In a 220 V servo motor, each side of a stator tooth needs insulation between its coil, the steel and the next coil.
- Datum: motor axis, with x along the tooth's centre line. The tooth is 2.6 mm wide from x = 9.8 to 15.2 mm. A shoe closes its inner end and a yoke, square to the tooth, its outer end; slot corners have 0.3 mm radii.
- The slot's middle plane lies at 15° to x. The next tooth mirrors this one.
- The stack is 22 mm long. At each end an insulator continues the tooth, flush, for 1.7 mm before its edge rounds off.
- The coil is wound after the liner is in place, from 0.29 mm wire. Finished coils stand 0.66 mm apart at the closest.
- Winding temperature is about 90 °C, with varnish.
- 480,000 are needed a year.

Film takes the least room from the copper, so the liner is 0.125 mm PET, cut flat on a steel-rule die and creased hot.

It is a channel that follows the slot: a 1.2 mm leg at the shoe, the full side of the tooth, then the yoke. Its creases have an inside radius of 0.2 mm, or 0.325 mm outside, which matches the slot's corners.

The film continues past the yoke as a flap. This stays open during winding and then folds over the coil, back to x = 10.1 mm. Each flap keeps 0.07 mm from the slot's middle plane. Two films, 0.25 mm together, thus separate neighbouring coils and leave 0.41 mm of their 0.66 mm gap free.

The length is 22 + 2 x 1.7 = 25.4 mm. The liner laps each insulator up to the start of its rounded edge, so no straight path leads from wire to steel at the stack's ends, and the film need not bend over the end turns.

The part in build123d (millimetres):

```python
"""Slot liner."""

from math import cos, radians, tan
from build123d import *

SLOTS = 12
SHEET = 0.5
SHEETS = 44
STACK_L, SLOT_ANGLE = SHEET * SHEETS, 360 / SLOTS
TOOTH_W = 2.6
YOKE_AT = 15.2
SHOE_AT = 9.8
LINER_T, LINER_BEND, LINER_SHOE_LEG, LINER_LAP, FLAP_PLAY, FLAP_TIP = 0.125, 0.2, 1.2, 1.7, 0.07, 10.1


def lean(height, draft):
    return height * tan(radians(draft))


def beside_slot_middle(x, gap):
    return x, lean(x, SLOT_ANGLE / 2) - gap / cos(radians(SLOT_ANGLE / 2))


def liner_corners(inset):
    """From the shoe's leg along tooth and yoke to the flap's tip, set in from the film's outer face."""
    return [(SHOE_AT + inset, TOOTH_W / 2 + LINER_SHOE_LEG), (SHOE_AT + inset, TOOTH_W / 2 + inset), (YOKE_AT - inset, TOOTH_W / 2 + inset),
            beside_slot_middle(YOKE_AT - inset, FLAP_PLAY + inset), beside_slot_middle(FLAP_TIP, FLAP_PLAY + inset)]


outer = liner_corners(0)
inner = liner_corners(LINER_T)

with BuildPart() as liner:
    with BuildSketch() as channel:
        Polygon(*outer, *inner[::-1], align=None)
        for corners, radius in ((inner, LINER_BEND), (outer, LINER_BEND + LINER_T)):
            fillet([channel.vertices().sort_by_distance(corner)[0] for corner in corners[1:-1]], radius)
    extrude(amount=STACK_L / 2 + LINER_LAP, both=True)

result = liner.part
```
